Three guided pins carry the sprung ejector plate of a gripper. Datum: the underside of the pin's guide bush, z = 0, ejector up.
- The bush is 8 mm long with a bore of about 12.4 mm. The pin must stop against its underside, which is 16 mm across and open to 13.4 mm in the middle.
- The ejector plate's underside lies at z = 19. An M6 screw reaches 11.5 mm into the pin.
- The cover's top is at z = 10, and the pin must be held from turning above it while that screw is tightened.
- Below the bush is an 18 mm hole. A spring 15 mm outside and 12 mm inside pushes up at z = −3, with 49 to 72 N, and must stay centred.
- Travel 9 mm down, greased, with some tilt.
- Make 900 a year.

Everything here is round except the grip for a spanner, so the pin is turned from 42CrMo4 bar that is already heat-treated. It then needs no hardening, and blackening finishes it.

The 12 mm shank runs through the bush to the plate at z = 19. A collar 15 mm across and 3 mm thick does two jobs: its upper face stops on the bush, and its lower face takes the spring. At 15 mm it covers the bush's 13.4 mm opening and still has 1.5 mm all round in the 18 mm hole, for the tilt. Below it a pip of 11.5 mm, 4 mm long, centres the spring.

The top is tapped M6 for 13 mm, a little deeper than the screw reaches. Two flats, 11 mm apart, start 0.5 mm above the cover and run to the end, so a thin spanner holds the pin with the gripper assembled.

CAD program (build123d, mm):

```python
"""Post. z = 0 is the collar's stop face."""

from build123d import *

COVER_H = 33.5
LEAD_IN = 0.5
THREADS = {"M3": (3, 0.5, 2.5), "M5": (5, 0.8, 4.2), "M6": (6, 1, 5), "M8": (8, 1.25, 6.8), "M10": (10, 1.5, 8.5),
           "G1/8": (9.728, 0.907, 8.8), "G1/4": (13.157, 1.337, 11.8)}
STAR_GAP = 9
POST_D = 12
POST_AF = 11
POST_FLAT_L = 8.5
POST_THREAD = 13
COLLAR_D = 15
COLLAR_H = 3
POST_PIP_D = 11.5
POST_PIP_L = 4
BUSH_L = 8
BUSH_LIP = 2
BUSH_Z = COVER_H - BUSH_LIP - BUSH_L
POST_L = COVER_H + STAR_GAP - BUSH_Z
DOWN = (Align.CENTER, Align.CENTER, Align.MAX)


def drill_depth(thread, depth):
    return round(depth + 1.5 * THREADS[thread][1] + 0.05, 1)


def hole(d, depth):
    Cylinder(d / 2, depth, align=DOWN, mode=Mode.SUBTRACT)


def tapped(thread, depth, drilled=None):
    hole(THREADS[thread][0], depth)
    hole(THREADS[thread][2], drilled or drill_depth(thread, depth))


def turned(points, roots=(), radius=0):
    """Half a section, (radius, z), to revolve about Z; the corners at roots are rounded."""
    with BuildSketch(Plane.XZ) as section:
        Polygon(*points, align=None)
        for root in roots:
            fillet(section.vertices().sort_by_distance(root)[0], radius)
    return section.sketch


with BuildPart() as post:
    shank, pip, end = POST_D / 2, POST_PIP_D / 2, -COLLAR_H - POST_PIP_L
    revolve(turned([(0, end), (pip - LEAD_IN, end), (pip, end + LEAD_IN), (pip, -COLLAR_H), (COLLAR_D / 2, -COLLAR_H), (COLLAR_D / 2, 0),
                    (shank, 0), (shank, POST_L - LEAD_IN), (shank - LEAD_IN, POST_L), (0, POST_L)]), Axis.Z)
    with Locations(*[(s * (POST_AF + POST_D) / 2, 0, POST_L) for s in (-1, 1)]):
        Box(POST_D, POST_D, POST_FLAT_L, align=DOWN, mode=Mode.SUBTRACT)
    with Locations((0, 0, POST_L)):
        tapped("M6", POST_THREAD)

result = post.part
```
